- Covers the front of a robot's chassis near the floor and forms the floor of the slot through which a laser scanner looks.
- Datum: ground, and the upright seam plane to the rear shell.
- Rear shell at the seam, outside half width: 277 mm at 30 mm height, 274 at 60, about 254 at 178. Inside each side seam a rib, 15 mm wide and 8 mm deep, is bonded to both shells.
- Slot's rear wall: 4 mm ABS, stands on the upper plate with its front face on the seam plane. The slot's floor is bonded to it.
- Scanner: 76 mm diameter, axis 140 mm ahead of the seam, top at 203 mm. Nothing may stand above 178 mm.
- Chassis: lower plate at 85 to 91 mm, front edge 235 mm ahead of the seam and 290 mm wide; upper plate's top at 167 mm. Two M8 screw heads stand 4.4 mm above it, 110 mm either side and 140 mm ahead of the seam.
- Four steel tabs, 20 mm wide, stand on the lower plate against the shell's inside. Two at 70 mm either side lean in by 4.9 degrees, two on the flanks, 133 mm ahead of the seam, by 10.6.
- Ground clearance: at least 25 mm.
- Feet, mops, spills; 150 a year.

One formed piece can make both the curved wall and the slot's floor, which leaves no joint between the two for spills to enter. I form it from ABS with a 4 mm wall over a raised tool, so that the inside is true for the steel tabs, and trim it on the router.

The hem ends 30 mm above the ground. The top turns inward into a level ledge at 178 mm. With its 4 mm wall the ledge's underside lies at 174 mm, 7 mm above the upper plate and 2.6 mm above the screw heads on it. A 15 mm radius joins wall and ledge, so that the sheet does not thin at a sharp corner.

The scanner rises through an 82 mm hole, 3 mm clear all round, which allows for levelling and for the shell's place on its tabs. Left open, this gap would let what runs over the level ledge fall through onto the upper plate. So I line the hole's edge with self-adhesive closed-cell sponge strip, 4 mm wide and 5 mm thick, before the shell is lowered over the scanner, which squeezes it to 3 mm. With the scanner 1 mm off centre, the strip is still squeezed to 4 mm on the wide side. From the seam the shell is 256 mm deep at the hem, so its wall passes the lower plate's front edge.

The part in FreeCAD (millimetres):

```python
"""Base front. z = 0 is the ground, the front faces -y, and the seam plane lies at y = 5."""

import math
import FreeCAD as App
import Part
from FreeCAD import Vector

SKIRT_WALL = 4
SEAM_BOND = 0.19
DRAFT = 1.5  # at the seams
SEAM_Y = 5  # between front and back halves
HEM_Z = 30
SLOT_Z = (178, 222)  # floor and roof of the scanner slot
LEDGE_R = 15
SKIRT_ROWS = [
    (10, 279, 257, 249, 3.4, 3.0),
    (60, 274, 255, 240, 3.4, 3.0),
    (200, 250, 243, 214, 3.2, 2.9),
    (400, 209, 201, 177, 3.0, 2.8),
    (600, 164, 144, 139, 2.8, 2.7),
    (780, 125, 94, 101, 2.8, 2.7),
    (865, 106, 75, 83, 2.8, 2.8),
    (905, 99, 71, 78, 2.8, 2.8),
    (945, 99, 71, 78, 2.8, 2.8),
]


def blend(rows, keys):
    """A function from 0..1 to a row, on curves through the rows that never overshoot them; keys are the columns that measure the way."""
    steps = [math.dist([a[k] for k in keys], [b[k] for k in keys]) for a, b in zip(rows, rows[1:])]
    run = [0]
    for step in steps:
        run.append(run[-1] + step)
    rates = [[(v - u) / h for u, v in zip(a, b)] for a, b, h in zip(rows, rows[1:], steps)]
    inner = [[3 * (g + h) / ((g + 2 * h) / p + (2 * g + h) / q) if p * q > 0 else 0 for p, q in zip(a, b)] for a, b, g, h in zip(rates, rates[1:], steps, steps[1:])]
    slopes = [rates[0], *inner, rates[-1]]

    def row(s):
        k = min(max(sum(r <= s * run[-1] for r in run) - 1, 0), len(steps) - 1)
        h = steps[k]
        t = (s * run[-1] - run[k]) / h
        return [(1 + 2 * t) * (1 - t) ** 2 * a + t * (1 - t) ** 2 * h * p + t * t * (3 - 2 * t) * b + t * t * (t - 1) * h * q for a, b, p, q in zip(rows[k], rows[k + 1], slopes[k], slopes[k + 1])]

    return row


def arch(turn, fullness):
    """Across (-1..1) and up (0..1) on a half section."""
    c, s = math.cos(turn * math.pi), math.sin(turn * math.pi)
    r = (abs(c) ** fullness + abs(s) ** fullness) ** (-1 / fullness)
    return r * c, r * s


def spline(points, start, end):
    """The cubic spline through the points at the parameters 0, 1, 2..., with these derivatives at its ends."""
    n = len(points) - 1
    first, last = points[0] + start / 3, points[-1] - end / 3
    rest, ratio = first, 0
    rows = []
    for j in range(1, n):
        before = 1 / 4 if j == 1 else 1 / 6
        after = 1 / 4 if j == n - 1 else 1 / 6
        pivot = 1 - before - after - before * ratio
        rest, ratio = (points[j] - rest * before) / pivot, after / pivot
        rows.append((rest, ratio))
    poles = [points[-1], last]
    for rest, ratio in reversed(rows):
        poles.append(rest - poles[-1] * ratio)
    poles += [first, points[0]]
    poles.reverse()
    curve = Part.BSplineCurve()
    curve.buildFromPolesMultsKnots(poles, [4] + [1] * (n - 1) + [4], [float(j) for j in range(n + 1)], False, 3)
    return curve.toShape()


class Skin:
    """Half of a sculpted body on one side of its seam. point(s, t) runs along the body with s and from seam to seam with t; pull points away from the seam."""

    def __init__(self, point, pull, sections, spots=20):
        self.point, self.pull, self.spots = point, Vector(*pull), spots
        self.stations = [k / sections for k in (0, 0.4, *range(1, sections), sections - 0.4, sections)]  # closer at the ends
        self.middle = (point(0.5, 0) + point(0.5, 1)) / 2
        self.sense = 1
        self.sense = math.copysign(1, self.normal(0.5, 0.5).dot(self.pull))

    def normal(self, s, t, e=0.004):
        out = (self.point(s + e, t) - self.point(s - e, t)).cross(self.point(s, t + e) - self.point(s, t - e))
        return out * (self.sense / out.Length)

    def at(self, s, t, inset=0):
        """A point of the skin, drawn in by the draft and inset from the outside."""
        point, out = self.point(s, t), self.normal(s, t)
        drawn = (point - self.middle).dot(self.pull) * math.tan(math.radians(DRAFT))
        return point - out * inset - (out - self.pull * out.dot(self.pull)) * drawn

    def section(self, s, inset, past=0):
        """The arc at s from seam to seam, about the body's middle, and the corners that shut it."""
        points = [self.at(s, j / self.spots, inset) - self.middle for j in range(self.spots + 1)]
        a, b = points[0], points[-1]
        ways = [self.pull - self.normal(s, t) * math.tan(math.radians(DRAFT)) for t in (0, 1)]
        if s in (0, 1):  # the two ends are flat
            square = (b - a).cross(self.pull)
            square = square / square.Length
            points = [p - square * (p - a).dot(square) for p in points]
            ways = [w - square * w.dot(square) for w in ways]
        arc = spline(points, ways[0] * (points[1] - a).Length, ways[1] * -(points[-2] - b).Length)
        return arc, [b, b - ways[1] * past, a - ways[0] * past, a] if past else [b, a]

    def solid(self, inset=0, past=0):
        """The loft, inset from the outside and running straight on past the seam."""
        wires = []
        for s in self.stations:
            arc, corners = self.section(s, inset, past)
            wires.append(Part.Wire([arc, *(Part.LineSegment(p, q).toShape() for p, q in zip(corners, corners[1:]))]))
        return Part.makeLoft(wires, True, False, False, 8).translated(self.middle)


def upright(rows, side, sections, spots=20):
    """The front (side -1) or back (side 1) half of a body that is given by level rows."""
    row = blend(rows, (0, 1))

    def point(s, t):
        z, half, front, back, *full = row(s)
        across, up = arch(t, full[side > 0])
        x, y = half * across, (back if side > 0 else front) * up
        return Vector(x, SEAM_Y + side * (SEAM_BOND / 2 + y), z)

    return Skin(point, (0, side, 0), sections, spots)


FRONT = -1
SKIRT = upright(SKIRT_ROWS, FRONT, 44)


def between(z0, z1):
    """All that lies between two heights."""
    return Part.makeBox(1000, 1000, z1 - z0, Vector(-500, -500, z0))


SCANNER_Y, SCANNER_D, SCANNER_GAP = -135, 76, 3  # a lining of sponge strip, 5 thick before it is squeezed, shuts the gap to spills


def base_body(inset=0, past=0):
    base = SKIRT.solid(inset, past).common(between(0, SLOT_Z[0] - inset)).Solids[0]
    top = max(base.Faces, key=lambda f: f.CenterOfMass.z)
    return base.makeFillet(LEDGE_R - inset, [e for e in top.Edges if e.CenterOfMass.y < SEAM_Y + past - 1])


base = base_body().cut(base_body(SKIRT_WALL, 10))
base = base.common(between(HEM_Z, SLOT_Z[1]))
base = base.cut(Part.makeCylinder(SCANNER_D / 2 + SCANNER_GAP, 3 * SKIRT_WALL, Vector(0, SCANNER_Y, SLOT_Z[0] - 1.5 * SKIRT_WALL)))

result = base
Part.show(result)
```
